Each landing leg of a 5.6 kg drone needs a socket under the frame. We build 200 drones a year with four legs each, so 800 sockets.

Datum: the point on the frame plate's underside where the leg's axis meets it, x outward.
- The leg is a carbon tube, 8 mm outside. It leans outward 40° from the vertical, and its end lies 8 mm along the axis from the datum. It is bonded in.
- Two M3 × 20 screws at x = −6 and x = −18 hold the socket to the 2 mm plate. In front they enter from below into threaded posts; at the rear they enter from above and take nuts below.
- A hard landing pushes the foot up with 55 N, 103 mm outboard of the datum.
- Outdoors, dry.

The landing force tries to lever the socket off the plate. The top face runs 18 mm outboard of the datum as a fulcrum, so the moment is 55 × (103 − 18) = 4.7 N m. The inner screw, 36 mm from that edge, then takes about 90 N, which is little for M3.

All the features lie in one plane, so I mill the side profile from 13 mm thick 6061-T6 and drill the leg's bore and the screw holes in a jig. No face needs tilting on the mill.

The bore is 8.1 mm, 19 mm deep, which leaves a thin gap for epoxy and walls of 2.4 mm. The heel is 11 mm thick: with the 2 mm plate, a 20 mm screw still has 7 mm left for its thread. A 5 mm radius joins heel and leg sleeve where the bending is greatest, and it ends short of the nearer screw's head.

The part in CadQuery (millimetres):

```python
"""Leg socket. Lies on its side: x outward, y up."""

import math
import cadquery as cq

M3_CLEAR = 3.4
LEG_D = 8
LEG_LEAN = 40
LEG_PLAY = 0.1
LEG_SEAT = 8
LEG_GRIP = 19
SOCKET_W, SOCKET_T, SOCKET_HEEL, SOCKET_SCREWS = 13, 11, -23, (-6, -18)
LEAN_SIN, LEAN_COS = math.sin(math.radians(LEG_LEAN)), math.cos(math.radians(LEG_LEAN))
LEG_AXIS = cq.Plane(origin=(0, 0, 0), xDir=(0, 0, 1), normal=(LEAN_SIN, -LEAN_COS, 0))


def socket_profile():
    """The leg socket from the side: x outward, y up."""
    mouth, half = LEG_SEAT + LEG_GRIP, SOCKET_W / 2
    on_leg = lambda along, across: (along * LEAN_SIN + across * LEAN_COS, -along * LEAN_COS + across * LEAN_SIN)
    return [(SOCKET_HEEL, 0), (SOCKET_HEEL, -SOCKET_T), on_leg((SOCKET_T - half * LEAN_SIN) / LEAN_COS, -half), on_leg(mouth, -half), on_leg(mouth, half), (on_leg(mouth, half)[0] - 4, 0)]


leg = cq.Workplane(LEG_AXIS).workplane(offset=LEG_SEAT).circle((LEG_D + LEG_PLAY) / 2).extrude(LEG_GRIP)
screws = cq.Workplane("XZ").pushPoints([(u, 0) for u in SOCKET_SCREWS]).circle(M3_CLEAR / 2).extrude(SOCKET_T)

socket = (
    cq.Workplane("XY")
    .polyline(socket_profile())
    .close()
    .extrude(SOCKET_W / 2, both=True)
    .edges(cq.selectors.NearestToPointSelector((*socket_profile()[2], 0)))
    .fillet(5)
    .cut(leg)
    .cut(screws)
)

result = socket
```
